The pin carries the push of a gas balancer into the swinging lower arm of a robot. Heights are measured from the arm's machined face.

- Arm: a bore of 50 mm, 23 mm deep, with a 3 mm chamfer at its mouth; below it, on the same axis, an M16 thread.
- Balancer eye: bore 40 mm, 44 mm wide, its middle 47 mm above the face. The bore has a 3 mm chamfer on the arm's side.
- A retaining washer closes the outer end, and the eye needs about 0.5 mm of end play.
- Load: 17 to 29 kN square to the pin, always pushing, while the eye turns about 105° on it.
- The eye is self-lubricating; dust is present.
- Needed: 200 a year.

The load hangs 47 mm out from the arm, so bending decides the pin. At the journal's root it is 29 kN × 22 mm = 638 N m, which gives 105 MPa in a 40 mm journal with a 17.5 mm hole. Under the bore's chamfer it is 1,450 N m and 120 MPa in the 50 mm foot, even if the clamping is ignored. The load varies at every swing, so the bar is quenched and tempered 42CrMo4, and both shoulders have radii of 2.5 mm, which the neighbours' 3 mm chamfers clear.

A collar 76 mm across and 25 mm high sets the eye's place. An M16 screw through the pin draws the collar onto the arm, which steadies the pressed foot against tilting. The journal is 44.5 mm long and leaves the eye its end play. All diameters are turned and the hole is drilled on the lathe.

CAD program (FreeCAD, mm):

```python
"""Crank pin."""

import math
import FreeCAD as App
import Part
from FreeCAD import Vector

PRESS, SLIDE = 0.04, 0.05  # a shaft over and under its hole
BALANCER_PLANE = 190
BALANCER_EYE = 44
CRANK_JOURNAL = 40
BALANCER_COLLAR = 76
CRANK_SEAT = 50
PIN_FOOT = 22
CRANK_FILLET = 2.5
CRANK_FACE = 143

CRANK_COLLAR = BALANCER_PLANE - BALANCER_EYE / 2 - CRANK_FACE
CRANK_LENGTH = CRANK_COLLAR + BALANCER_EYE + 0.5
FOOT_R, JOURNAL_R = (CRANK_SEAT + PRESS) / 2, (CRANK_JOURNAL - SLIDE) / 2
CRANK_BORE = 17.5


def line(*points):
    """Straight edges through points (r, z)."""
    return Part.makePolygon([Vector(r, 0, z) for r, z in points]).Edges


def arc(*points):
    """An arc through three points (r, z)."""
    return [Part.Arc(*[Vector(r, 0, z) for r, z in points]).toShape()]


# inside corners of the profile: where each arc starts, its middle and its end
near = CRANK_FILLET * (1 - math.sqrt(0.5))
foot_cove = [(FOOT_R, -CRANK_FILLET), (FOOT_R + near, -near), (FOOT_R + CRANK_FILLET, 0)]
journal_cove = [(JOURNAL_R + CRANK_FILLET, CRANK_COLLAR), (JOURNAL_R + near, CRANK_COLLAR + near),
                (JOURNAL_R, CRANK_COLLAR + CRANK_FILLET)]

bore_foot = (CRANK_BORE / 2, -PIN_FOOT)
CRANK_PIN = (
    line(bore_foot, (FOOT_R - 1.2, -PIN_FOOT), (FOOT_R, 1.2 - PIN_FOOT), foot_cove[0])
    + arc(*foot_cove)
    + line(foot_cove[-1], (BALANCER_COLLAR / 2, 0), (BALANCER_COLLAR / 2, CRANK_COLLAR - 4),
           (BALANCER_COLLAR / 2 - 4, CRANK_COLLAR), journal_cove[0])
    + arc(*journal_cove)
    + line(journal_cove[-1], (JOURNAL_R, CRANK_LENGTH - 1), (JOURNAL_R - 1, CRANK_LENGTH),
           (CRANK_BORE / 2, CRANK_LENGTH), bore_foot)
)

result = Part.Face(Part.Wire(CRANK_PIN)).revolve(Vector(0, 0, 0), Vector(0, 0, 1), 360)
Part.show(result)
```
